Where a robot's harness leaves the connector box, it must be held so that no pull or twist reaches the plugs. Two equal jaws, one above and one below, are to grip the seven cables side by side. Design the jaw.

- Cable diameters and positions across, in mm from the middle: 7 at −40, 7 at −30, 12 at −18, 11 at −4, 14 at 11, 10 at 25, 14 at 39. All centres lie on one level line.
- The casting behind has two M6 threads, 36 mm to either side and 20 mm above that line.
- Room below the line: 33 mm.
- The cables are twisted by a joint that turns 180° each way, for years. Their sheaths must not be cut.
- The clamp is closed round the finished harness.
- 2,400 jaws a year.

A jaw is one flat profile with seven half-round grooves, so it is laser cut from 12 mm acetal plate, then drilled and rounded at the grooves' ends. The plastic is smooth against the sheaths and needs no lining. A mould would have to be paid for by only 2,400 small pieces a year.

The grooves have the cables' own radii. Each jaw stops 0.3 mm short of the centre line, which leaves a 0.6 mm gap for the bolts to close on the cables. The webs between grooves are at least 2 mm. Square edges at the two faces would wear into the sheaths as the cables twist, so the grooves' ends are rounded there to a radius of 0.8 mm, with a corner-rounding cutter. This leaves 0.4 mm of flat on the end of the narrowest web, where 1 mm would leave next to none. The grooves' edges along the gap are broken by 0.3 mm, which the laser cuts with the profile.

The back is 100 mm wide and rises 27 mm, inside the 33 mm of room. Ears at both ends, 12 mm high, take M5 bolts 58 mm from the middle, outside the cables.

Two 8.4 mm holes take pressed metal sleeves for the M6 screws, so that the screws clamp on metal and the acetal cannot creep under them. Turned over, the same jaw serves below, where these holes stay empty.

CAD program (build123d, mm):

```python
"""Cable clamp. ."""

import math
from typing import NamedTuple
from build123d import *

X, Y, Z = Vector(1, 0, 0), Vector(0, 1, 0), Vector(0, 0, 1)
CUT = Mode.SUBTRACT
PITCH = {3: 0.5, 4: 0.7, 5: 0.8, 6: 1, 8: 1.25, 10: 1.5, 12: 1.75, 16: 2}  # ISO 261, coarse
CLEARANCE = {3: 3.4, 4: 4.5, 5: 5.5, 6: 6.6, 8: 9, 10: 11, 12: 13.5, 16: 18.5}
LIMITERS = {6: (8.5, 6, 12)}  # sleeves that carry a screw's force through rubber or plastic: outside, usual length, flange. This jaw's are 12 long, as it is thick


class Holes(NamedTuple):
    """Holes from points on a face that looks along out. kind: tap (depth is the thread's), drill, ream, dowel (reamed to the bottom) or blind."""
    points: list
    out: Vector
    d: float
    depth: float
    kind: str = "tap"
    pitch: float = 0
    passage: float = 0  # drilled so deep under a plug's thread


def on(at, out, spin=0):
    """The frame at a point whose z looks along out; its x is the link's x, or y where out is along x."""
    out = Vector(out).normalized()
    across = X if abs(out.X) < 1e-6 else Y if abs(out.X) > 1 - 1e-6 else Z.cross(out) if abs(out.Z) < 1e-6 else Y
    return Plane(origin=at, x_dir=across, z_dir=out).location * Rot(0, 0, spin)


def shifted(corners, inset):
    """The corners of an outline that lies further in by inset."""
    way = math.copysign(1, sum(a[0] * b[1] - b[0] * a[1] for a, b in zip(corners, [*corners[1:], corners[0]])))
    out = []
    for before, here, after in zip([corners[-1], *corners], corners, [*corners[1:], corners[0]]):
        p = Vector(*here[:2])
        u, v = (p - Vector(*before[:2])).normalized(), (Vector(*after[:2]) - p).normalized()
        p += Z.cross(u + v) * (way * inset / (1 + u.dot(v)))
        r = here[2] if len(here) > 2 else 0
        out.append((p.X, p.Y, r and max(r - inset * math.copysign(1, way * u.cross(v).Z), 1)))
    return out


CLAMP_SHEET = 12
CLAMP_GRIP = 0.6
CLAMP_ROUND, CLAMP_BREAK = 0.8, 0.3  # on the grooves' edges: at both faces, where the twisting cables leave them; along the gap
CLAMP_JAW, CLAMP_MOUNTS, CLAMP_BOLT = (66, 50, 12, 27), [(-36, 20), (36, 20)], 58  # half lengths and heights of ears and back; its screws in the base; those that close it
HARNESS = {"power trunk": 14, "motor 1": 10, "motor 2": 14, "resolver 2": 7, "resolver 1": 7, "signal trunk": 12, "supply trunk": 11}  # the cables' diameters
BIGHTS = {"power trunk": (11, 140, 104), "motor 1": (25, 155, 70), "motor 2": (39, 170, 36), "supply trunk": (-4, 110, 118), "signal trunk": (-18, 132, 78), "resolver 1": (-30, 148, 42), "resolver 2": (-40, 162, 4)}  # first, each cable's place across the clamp; the other two numbers belong to its run beyond, and are not used here


def arcs(corners):
    """Start, middle and end of the round at each corner; a round that would not fit between its neighbours is made smaller."""
    out = []
    for before, here, after in zip([corners[-1], *corners], corners, [*corners[1:], corners[0]]):
        p = Vector(*here[:2])
        u, v = Vector(*before[:2]) - p, Vector(*after[:2]) - p
        half = math.radians(u.get_angle(v)) / 2
        share = [0.48 if len(q) > 2 and q[2] else 0.9 for q in (before, after)]
        reach = min((here[2] if len(here) > 2 else 0) / math.tan(half), share[0] * u.length, share[1] * v.length)
        u, v = u.normalized(), v.normalized()
        out.append((p + u * reach, p + (u + v).normalized() * (reach * math.tan(half) * (1 / math.sin(half) - 1)), p + v * reach) if reach > 1e-4 else (p, p, p))
    return out


def outline(corners, place=Location(), z=0, inset=0):
    """A face within corners (x, y, radius), at height z of a frame."""
    rounds, edges = arcs(shifted(corners, inset) if inset else corners), []
    for (a, middle, b), after in zip(rounds, [*rounds[1:], rounds[0]]):
        edges += [Edge.make_three_point_arc(a, middle, b)] if (a - b).length else []
        edges.append(Edge.make_line(b, after[0]))
    return Face(Wire(edges)).moved(place * Pos(0, 0, z))


def tap_drill(holes):
    """Diameter and depth of the drilled hole under a thread."""
    pitch = holes.pitch or PITCH[holes.d]
    return round(holes.d - pitch + 0.01, 1) if holes.d <= 12 else holes.d - pitch, max(holes.depth + 2 * pitch, holes.passage)


def ream_drill(d):
    return round(d, 1) - (0.2 if d < 13 else 0.5)


def drill(*patterns):
    for holes in patterns:
        r, line = holes.d / 2, [(holes.d / 2, -holes.depth)]
        if holes.kind in ("tap", "ream"):
            d, depth = tap_drill(holes) if holes.kind == "tap" else (ream_drill(holes.d), holes.depth + 1)
            r, line = d / 2, [*line, (d / 2, -holes.depth), (d / 2, -depth)]
        face = outline([(0, 1.5), (holes.d / 2, 1.5), *line, (0, line[-1][1] - r * math.tan(math.radians(31)))], Rot(90, 0, 0))
        tool = Solid.revolve(face, 360, Axis.Z)
        add([tool.moved(on(p, holes.out)) for p in holes.points], mode=CUT)


def jaw_outline():
    """One jaw of the cable clamp, from the middle of the cables."""
    ear, back, low, high = CLAMP_JAW
    with BuildSketch() as jaw:
        add(outline([(ear, CLAMP_GRIP / 2, 0), (ear, low, 0), (back, low, 2), (back, high, 4), (-back, high, 4), (-back, low, 2), (-ear, low, 0), (-ear, CLAMP_GRIP / 2, 0)]))
        for name, (lane, _, _) in BIGHTS.items():
            with Locations((lane, 0)):
                Circle(HARNESS[name] / 2, mode=CUT)
    return jaw.sketch


def jaw_holes():
    """For the bolts that close the clamp, and for the screws that hold it to the base."""
    return [Holes([Vector(x, CLAMP_JAW[2], CLAMP_SHEET / 2) for x in (-CLAMP_BOLT, CLAMP_BOLT)], Y, CLEARANCE[5], CLAMP_JAW[2], "drill"), Holes([Vector(*p, CLAMP_SHEET) for p in CLAMP_MOUNTS], Z, LIMITERS[6][0] - 0.1, CLAMP_SHEET + 1, "drill")]


def break_gap_edges():
    """Slopes off the grooves' edges along the gap. The top of each cut lies in the open groove."""
    for name, (lane, _, _) in BIGHTS.items():
        r = HARNESS[name] / 2
        wide = r + CLAMP_GRIP / 2 + CLAMP_BREAK
        extrude(outline([(lane + wide, 0), (lane + wide - r / 2, r / 2), (lane - wide + r / 2, r / 2), (lane - wide, 0)], z=-1), CLAMP_SHEET + 2, Z, mode=CUT)


face = jaw_outline()
with BuildPart() as jaw:
    extrude(face, CLAMP_SHEET, Z)
    fillet(jaw.edges().filter_by(GeomType.CIRCLE).filter_by_position(Axis.Y, 0, CLAMP_JAW[2]), CLAMP_ROUND)  # the grooves' ends; the back's corners lie higher
    break_gap_edges()
    drill(*jaw_holes())

result = jaw.part
```
